This is the base for the fixed, heated lower bar of a pouch sealer; 120 a year. Datums are the deck's top, the machine's middle and the seal's centreline.

A 10 mm insulator, 200 mm long, lies between this part and the bar. Its underside is 31 mm up, and it reaches from 2.5 mm in front of the seal to 22.5 behind. The bar is 240 long. Its back has M5 threads at 0 and ±75 mm, and slots for 4 mm dowels at ±55, all 16 mm behind the seal. It reaches 250 °C and grows from its middle, by 0.29 mm at the outer threads.

A sheet shield stands on the same seat in front of the bar, its foot 4.5 to 17.5 mm ahead of the seal, with M3 screws at 0 and ±62, 12.5 mm ahead of the seal.

Sealing presses down with up to 1.2 kN. Shaft glands leave 130.5 mm on either side of the middle. The deck is 24 mm thick, holds vacuum and must not be pierced. The bar has to return to its line after removal.

A solid block suits this: it is stiff under 1.2 kN and leads stray heat into the deck. It is milled from 6061 bar, with the top faced parallel to the sole.

The seat is 200 × 40 mm and 31 high, flush with the bar at the rear and wide enough in front for the shield's foot. At each end a 12 mm high ear takes two M5 screws into blind threads. They stand 125 mm out, past the bar's ends at 120, so they can be driven with the bar in place.

Two dowels in the deck locate the block. The left one fits a reamed hole, the right one a lengthwise slot, so their spacing need not match exactly.

The bar's screws enter from below in deep counterbores that leave 7 mm under their heads. The middle hole is 5.5 mm and places the bar; the outer ones are 6.5 and let it grow. Two reamed 4 mm holes hold the dowels that keep it straight.

CAD program (FreeCAD, mm):

```python
"""Pedestal. The left dowel places it on the deck; the right one stands in a slot, and only sets its direction."""

import FreeCAD as App
import Part
from FreeCAD import Vector

UP, DOWN = Vector(0, 0, 1), Vector(0, 0, -1)
BOTH = (-1, 1)
G18, G14, G38 = 9.73, 13.16, 16.66  # ISO 228 G1/8, G1/4 and G3/8
PITCH = {3: 0.5, 4: 0.7, 5: 0.8, 6: 1, 8: 1.25, 10: 1.5, 12: 1, 20: 1.5, 22: 1.5, 30: 1.5, G18: 0.907, G14: 1.337, G38: 1.337}
CLEAR = {3: 3.4, 4: 4.5, 5: 5.5, 6: 6.6, 8: 9}  # ISO 273, medium
COUNTERBORE = {5: 10, 6: 11}
FRAME_H = 230
FOOT_H = 19
FLOOR_T = 6
DECK_T = 15
FLOOR_Z = FOOT_H + FLOOR_T
FRAME_TOP = FLOOR_Z + FRAME_H
DECK_Z = FRAME_TOP + DECK_T
SEAL_Z = 345
BAR_W = 25
BAR_H = 34
LAND_W = 5
BAR_FRONT, BAR_REAR = -LAND_W / 2, BAR_W - LAND_W / 2  # the land is the bar's front edge, and lies in the plane of the shafts
BAR_SCREWS = [(k * 75, 16) for k in (-1, 0, 1)]
INSULATOR_T, BAR_GRIP, GROWTH_HOLE = 10, 7, 6.5
HOLDER_L, HOLDER_W = 200, 40  # the seat, flush with the bar at the rear
HOLDER_Y = BAR_REAR - HOLDER_W / 2
SHIELD_GAP = 2
SHIELD_Y, SHIELD_SCREWS = BAR_FRONT - SHIELD_GAP, [(k * 62, -8) for k in (-1, 0, 1)]
PEDESTAL_L, PEDESTAL_EAR = 260, 12
PEDESTAL_H = SEAL_Z - BAR_H - INSULATOR_T - DECK_Z
PEDESTAL_DOWELS, DOWEL = [(s * 125, HOLDER_Y) for s in BOTH], (4, 16)  # ISO 2338
PEDESTAL_SLOT_DEEP = DOWEL[1] / 2 + 1
PEDESTAL_SCREWS = [(x, y + s * 12) for x, y in PEDESTAL_DOWELS for s in BOTH]
BAR_DOWELS = [(s * 55, 16) for s in BOTH]
DOWEL_SET, DOWEL_SLOT = 10, (7, 4.03)  # the slot lies lengthwise, so that the deck's dowels need not be spaced exactly


def slab(w, h, z0, z1, centre=(0, 0)):
    x, y = centre
    return Part.makeBox(w, h, z1 - z0, Vector(x - w / 2, y - h / 2, z0))


def drilled(points, z, d, depth, axis=DOWN):
    """Drills at the points (x, y), all from one height and along axis."""
    return [Part.makeCylinder(d / 2, depth, Vector(x, y, z), axis) for x, y in points]


def thread_core(d):
    return {G38: 15}.get(d, round(d - PITCH[d], 1))


def tapped(points, z, d, depth):
    """Blind threads, with the core drilled on for the tap's lead."""
    return drilled(points, z, d, depth) + drilled(points, z, thread_core(d), depth + 1.5 * PITCH[d])


def reamed(points, z, d, depth):
    """Blind H7 holes, with the pilot drilled on for the reamer's lead."""
    return drilled(points, z, d, depth) + drilled(points, z, d - 0.2, depth + 1)


def dowel_slots(points, depth):
    """Slots along x in the underside, z = 0."""
    length, width = DOWEL_SLOT
    r = width / 2
    a = length / 2 - r
    outline = Part.Wire([
        Part.LineSegment(Vector(-a, -r, 0), Vector(a, -r, 0)).toShape(),
        Part.Arc(Vector(a, -r, 0), Vector(a + r, 0, 0), Vector(a, r, 0)).toShape(),
        Part.LineSegment(Vector(a, r, 0), Vector(-a, r, 0)).toShape(),
        Part.Arc(Vector(-a, r, 0), Vector(-a - r, 0, 0), Vector(-a, -r, 0)).toShape(),
    ])
    slot = Part.Face(outline).extrude(Vector(0, 0, depth))
    return [slot.translated(Vector(x, y, 0)) for x, y in points]


def counterbored(points, z, screw, sunk, depth, hole=None, axis=DOWN):
    return drilled(points, z, COUNTERBORE[screw], sunk, axis) + drilled(points, z, hole or CLEAR[screw], depth, axis)


SHIELD_THREADS = [(x, SHIELD_Y + y) for x, y in SHIELD_SCREWS]


def bar_hole(x):
    """The middle screw places a bar along its length; the outer holes leave it room to grow."""
    return CLEAR[5] if x == 0 else GROWTH_HOLE


left, right = PEDESTAL_DOWELS
pedestal = slab(PEDESTAL_L, HOLDER_W, 0, PEDESTAL_EAR, (0, HOLDER_Y))
pedestal = pedestal.fuse(slab(HOLDER_L, HOLDER_W, 0, PEDESTAL_H, (0, HOLDER_Y))).removeSplitter()

cuts = drilled(PEDESTAL_SCREWS, PEDESTAL_EAR, CLEAR[5], PEDESTAL_EAR)
cuts += drilled([left], PEDESTAL_EAR, DOWEL[0], PEDESTAL_EAR)  # H7
cuts += dowel_slots([right], PEDESTAL_SLOT_DEEP)
for x, y in BAR_SCREWS:
    cuts += counterbored([(x, y)], 0, 5, PEDESTAL_H - BAR_GRIP, PEDESTAL_H, bar_hole(x), UP)
cuts += tapped(SHIELD_THREADS, PEDESTAL_H, 3, 6.5)
cuts += reamed(BAR_DOWELS, PEDESTAL_H, DOWEL[0], DOWEL_SET + 0.5)

result = pedestal.cut(cuts).removeSplitter()
Part.show(result)
```
